The thumb pushes this piece sideways to unlock a power supply. It sits on the end of a flat steel spring, must be easy to see and comfortable to press, and must not slide off. It is fitted by hand without tools.

Datum: the spring's middle plane (x = 0) and its tip (y = 0, positive toward the supply).

- Spring: 15 mm high, 0.8 mm thick, straight for 9.6 mm from the tip.
- Its barb is 4.5 mm wide at mid-height, starts 2.2 mm from the tip and points back toward the supply. Its free end is at y = 7.6 and stands out to x = −0.92.
- A mains plug's recess begins at x = −2.85; the bay wall's plane is at x = 9.4.
- Thumb force: up to 20 N toward −x.
- Travel to unlock: about 3.5 mm toward −x, with the mains plug taken out first.
- Warm air up to 40 °C, beside mains parts: flame class V-0.
- 10,000 a year.

A push-on piece with a hidden catch is a moulding job: PC-ABS V0, in blue so that it is found at once.

The body is 8 mm wide, 20 mm high and 11 mm long. It lies off-centre on the spring, from x = −2.5 to 5.5, because the mains recess leaves little room on one side. With a plug in, the 0.35 mm left there stops the tab, so the cord has to come out before the supply unlocks. The outer end is rounded 0.8 mm for the thumb.

The slot is 9.5 mm deep and narrows from 1.1 to 0.92 mm, so it starts easily and ends close on the 0.8 mm spring.

Just inside the mouth a ledge 1.7 mm long catches the barb by about 0.4 mm. The barb is too short and stiff to bend that far: as the tab goes on, the spring shifts 0.13 mm in the slot, and mostly the plastic walls give the other 0.25 mm. The push this takes by hand is to be tried on the first mouldings. A side core would be costly for that ledge. Instead a window in the outer end lets a pin meet the slot's blade inside; their faces lean 4° and shut on each other to form the ledge.

A second pocket beside the slot leaves two walls of about 1.5 mm there, so the thick side doesn't sink.

The model, in CadQuery:

```python
"""Release tab. x = 0 is the middle of the leaf, y = 0 the tab's inner end."""

from math import radians, tan
import cadquery as cq

SHUT_OFF = 4                                   # lean of moulded faces where the mould's halves shut on each other
LATCH_H = 15
THUMB_W = (-2.5, 5.5)
THUMB_H = 20
THUMB_L = 11
THUMB_SLOT = 1.1
THUMB_WINDOW, THUMB_WINDOW_H = (-1.2, 0.7), 7.5
THUMB_DEPTH, LEDGE_X, LEDGE_Y = THUMB_L - 1.5, (-1.1, -0.5), -1.7   # the leaf's slot, and the ledge that its barb catches


def make_barb_core():
    """The barb's room, from the window to the ledge; it leans on the three sides that run into the slot."""
    length = THUMB_L + LEDGE_Y
    lean = length * tan(radians(SHUT_OFF))
    x0, x1 = THUMB_WINDOW[0], LEDGE_X[1] + lean
    return (
        cq.Workplane("XZ", origin=(0, -THUMB_L, 0))
        .moveTo((x0 + x1) / 2, 0)
        .rect(x1 - x0, THUMB_WINDOW_H)
        .workplane(offset=-length)
        .moveTo(sum(LEDGE_X) / 2, 0)
        .rect(LEDGE_X[1] - LEDGE_X[0], THUMB_WINDOW_H - 2 * lean)
        .loft(ruled=True)
    )


outline = cq.Sketch().rect(THUMB_W[1] - THUMB_W[0], THUMB_H).vertices().fillet(1.5)
tab = (
    cq.Workplane("XZ", origin=(sum(THUMB_W) / 2, 0, 0))
    .placeSketch(outline)
    .extrude(THUMB_L, taper=0.6)
    .faces("<Y")
    .edges()
    .fillet(0.8)
)

slot = cq.Workplane("XZ").rect(THUMB_SLOT, LATCH_H + 0.3).extrude(THUMB_DEPTH, taper=0.55)
window = (
    cq.Workplane("ZX", origin=(0, -THUMB_L, 0))
    .moveTo(0, sum(THUMB_WINDOW) / 2)
    .rect(THUMB_WINDOW_H, THUMB_WINDOW[1] - THUMB_WINDOW[0])
    .extrude(THUMB_L - THUMB_DEPTH, taper=SHUT_OFF)
)
pocket = (
    cq.Workplane("XZ")
    .moveTo((2 + 3.9) / 2, 0)
    .rect(3.9 - 2, 16.6)
    .extrude(THUMB_L - 1.7, taper=0.6)
)

result = tab.cut(slot).cut(window).cut(make_barb_core()).cut(pocket)
```
